On a robot's trailing wheels, a length of M8 rod turns in two 608 bearings (8 × 22 × 7 mm) and is held at its inner end by a lock nut. The bearing is flush with the face of its housing. The nut is 13 mm across flats and 9.2 mm high, so drawn up directly it would rub on the bearing's shield.

Give me the piece that goes between them. The bearing's inner ring is about 12 mm across at its face. The rod ends 14 mm beyond that face and must show at least 2 mm past the nut. Allow for 5 kN of clamping force. The piece turns with the axle, in dry indoor air. Two are needed in the year.

Only the inner ring may be touched, so this is a plain ring 12 mm outside, with an 8.2 mm bore that slips over M8 rod.

Its length follows from the rod: 14 − 9.2 − 2 leaves 2.8 mm. At 2 mm the nut stands well clear of the shield, and the rod shows 2.8 mm past it.

A 0.3 mm chamfer on one outer edge leaves 49 mm² at that end. Under 5 kN that is about 100 MPa, which aluminium 6061-T6 carries easily and a plastic ring would not. It is faced, drilled, turned and parted off in one chucking, which keeps both ends square to the bore.

The model, in build123d:

```python
"""Axle ring."""

from functools import cache
from build123d import *

SPACER_L = 6
VEE_HOLE = 5.2
RADIAL_W = 7
THRUST_W = 6
BEARING_BLOCK = (297, 313)
AXLE_BLOCK_X = (45, 109)
AXLE_WASHER_L = 2
MEGA_STACK = 11


def turned(points):
    """Revolves an outline of (radius, z) about Z."""
    with BuildSketch(Plane.XZ) as outline:
        with BuildLine():
            Polyline(*points, close=True)
        make_face()
    revolve(outline.sketch, Axis.Z)


SLEEVES = {  # outside, bore, length
    "guide_spacer": (9, VEE_HOLE, SPACER_L),
    "axle_sleeve": (12, 8.2, AXLE_BLOCK_X[1] - AXLE_BLOCK_X[0] - 2 * RADIAL_W),
    "bearing_spacer": (13, 10.1, BEARING_BLOCK[1] - BEARING_BLOCK[0] - 2 * THRUST_W),
    "axle_ring": (12, 8.2, AXLE_WASHER_L),
    "shield_spacer": (5.5, 3.2, MEGA_STACK),
}
BREAK = 0.3


def sleeve(d, bore, length):
    with BuildPart() as part:
        turned([(bore / 2, 0), (d / 2, 0), (d / 2, length - BREAK), (d / 2 - BREAK, length), (bore / 2, length)])
    return part.part


@cache
def make_axle_ring():
    return sleeve(*SLEEVES["axle_ring"])


result = make_axle_ring()
```
